The flat base of a cloth cutter ends in a separate nose lip. This part joins the two, acts as the lip's hinge and keeps its thin edge on the table with about 3 N. Measured forwards from the base's two M3 bosses, the lip's two M3 bosses lie at 18.5 mm and its edge at 56.5 mm. Each pair stands 24 mm either side of the midline; the bosses are about 9 mm across and end 3.2 mm above the table when the lip is level. At rest the lip hangs 2.4° nose-down, and it can swing up 6.5° from there. The base's solid middle, 34 mm wide, comes down to 2 mm above the table and ends 12.5 mm forward. The room is full of lint, and 2,000 are needed a year.

A hinge pin would clog with lint and still need a spring, so one leaf does both jobs. It is laser cut from hardened spring strip, 0.5 mm thick. Two legs, each 9 mm wide, start 19.5 mm from the midline and pass the base's solid middle with 2.5 mm to spare. An 8 mm bar joins them under the lip, ahead of that middle.

The leaf is bent 2.4° as fitted, and the press sets it 2° further. About 9.7 mm flexes between the bosses. Over that length 2° gives 139 N·mm, or 3 N at the edge 47 mm from the bend. With the lip fully up the leaf flexes 8.5° and sees about 790 MPa, which hardened spring steel takes. The 3.4 mm holes leave the M3 screws some play for lining up the lip.

CAD program (CadQuery, mm):

```python
"""Lip spring, drawn as fitted. x runs across from the midline, y backwards from 1.5 mm behind the base's bosses, z up from the table."""

from math import atan, degrees, radians, tan
import cadquery as cq

SIDES = (1, -1)
CLEAR = {3: 3.4, 4: 4.5, 5: 5.5, 8: 9}
BASE_RIM = 2
BASE_LOW = (80, -58, 141)
LEAF_T, LEAF_W, LEAF_X, LEAF_Y, LEAF_Z, LEAF_BEND = 0.5, 9, 24, (-1.5, -20), 3.2, -11  # the leaf on which the lip hinges: its screws in base and lip, its top
LIP_TILT = degrees(atan(BASE_RIM / (LEAF_BEND - BASE_LOW[1])))  # lays the lip's edge on the table

LEAF_SCREWS = [[(s * LEAF_X, y) for s in SIDES] for y in LEAF_Y]


def leaf_plan():
    inner, outer = LEAF_X - LEAF_W / 2, LEAF_X + LEAF_W / 2
    half = [(outer, LEAF_Y[1] - 5), (outer, LEAF_Y[0] + 5), (inner, LEAF_Y[0] + 5), (inner, LEAF_Y[1] + 3)]
    return (
        cq.Workplane("XY")
        .polyline(half + [(-x, y) for x, y in half[::-1]])
        .close()
        .extrude(5)
        .edges("|Z")
        .fillet(2)
        .faces(">Z")
        .workplane(origin=(0, 0, 0))
        .pushPoints(sum(LEAF_SCREWS, []))
        .hole(CLEAR[3])
    )


top = [(10, LEAF_Z), (LEAF_BEND, LEAF_Z), (LEAF_BEND - 20, LEAF_Z - 20 * tan(radians(LIP_TILT)))]
leaf = (
    cq.Workplane("YZ")
    .workplane(offset=-40)
    .polyline(top + [(y, z - LEAF_T) for y, z in top[::-1]])
    .close()
    .extrude(80)
    .intersect(leaf_plan())
)

result = leaf
```
